Beside the work table of a screw-locking machine, a feeder offers screws to the driving head. This part carries the feeder on a single arm. Sizes run right (x) and back (y) from the middle of three M6 threads in the arm's top.
- Arm: 16 mm wide, running front to back, threads 50 mm apart.
- Feeder: about 3 kg (estimate), on a flat base from x = -98 to 94 mm and y = ±66.5 mm. It is shifted at set-up until its pickup point, at x = 87.5 mm, lies within 0.2 mm of the nozzle's line.
- Four clamps hold the base's long edges. Their heels stand at y = ±75.5 to ±78 mm. Their M4 screws are at y = -72 mm, x = -97, -69, 55 and 83 mm, and at y = 72 mm, x = -85, -57, 67 and 95 mm.
- The table passes at x = 118 mm.
- A wrong move can press on the pickup point with 340 N.
- 300 a year.

The pickup point hangs 79.5 mm beyond the arm's edge, so the shelf has to be stiff there. In 10 mm 6061-T6, a wrong move gives 340 × 79.5/(156 × 10²/6) ≈ 10 MPa at that edge and bends the shelf by about 0.06 mm. It pulls on the three M6 screws with 340 × 79.5/(3 × 8) ≈ 1.1 kN each.

The plate is 210 x 156 mm. The length leaves 18 mm beyond the feeder's base for shifting it, and the depth leaves 11.5 mm front and rear for the clamps. Its right edge stays 14 mm from the table.

The feeder's base must lie flat and slide, so the M6 heads go into counterbores 6.2 mm deep. The eight M4 threads run right through, which gives them the full 10 mm and needs no blind tapping.

The plate keeps its rolled thickness. Only the outline and the holes are machined, and then it is anodised black.

The part in OpenSCAD (millimetres):

```openscad
// Shelf. The origin is the middle of its top face, 1 mm left of the arm's middle M6 thread.

$fn = 96;

SIDES = [-1, 1];
BASE_W = 420;
SHELF_X = -219;
SHELF_L = 210;
SHELF_W = 156;
SHELF_T = 10;
SHELF_ARM_W = 16;
SHELF_ARM_X = -(BASE_W + SHELF_ARM_W) / 2;
TOE_L = 60;
TOE_BOLTS = [-20, 8];
CORNER_R = 2;

// M6 cap screws into the arm
SHELF_SCREW_YS = [-50, 0, 50];
CLEARANCE = 6.6;
COUNTERBORE = 11;
SINK = 6.2;

// M4 threads for the toes
TOE_SCREW_D = 4;
TOE_SCREW_Y = 6;

eps = 0.01;

// A rectangle with corners of radius r, from z = -t up to 0.
module block(x, y, t, r) {
    translate([0, 0, -t])
        linear_extrude(t)
            offset(r)
                square([x - 2 * r, y - 2 * r], center = true);
}

// A hole from the top face, z = 0, down to -depth.
module bore(d, depth) {
    translate([0, 0, -depth])
        cylinder(d = d, h = depth + eps);
}

// Through holes with their counterbores.
module clearance_holes() {
    for (y = SHELF_SCREW_YS)
        translate([SHELF_ARM_X - SHELF_X, y, 0]) {
            bore(CLEARANCE, SHELF_T + eps);
            bore(COUNTERBORE, SINK);
        }
}

// Threads right through the shelf, for two toes on each long side.
module tapped_holes() {
    for (turn = [0, 180], s = SIDES, x = TOE_BOLTS)
        rotate([0, 0, turn])
            translate([s * (SHELF_L - TOE_L + 2) / 2 + x, -SHELF_W / 2 + TOE_SCREW_Y, 0])
                bore(TOE_SCREW_D, SHELF_T + eps);
}

module shelf() {
    difference() {
        block(SHELF_L, SHELF_W, SHELF_T, CORNER_R);
        clearance_holes();
        tapped_holes();
    }
}

shelf();
```
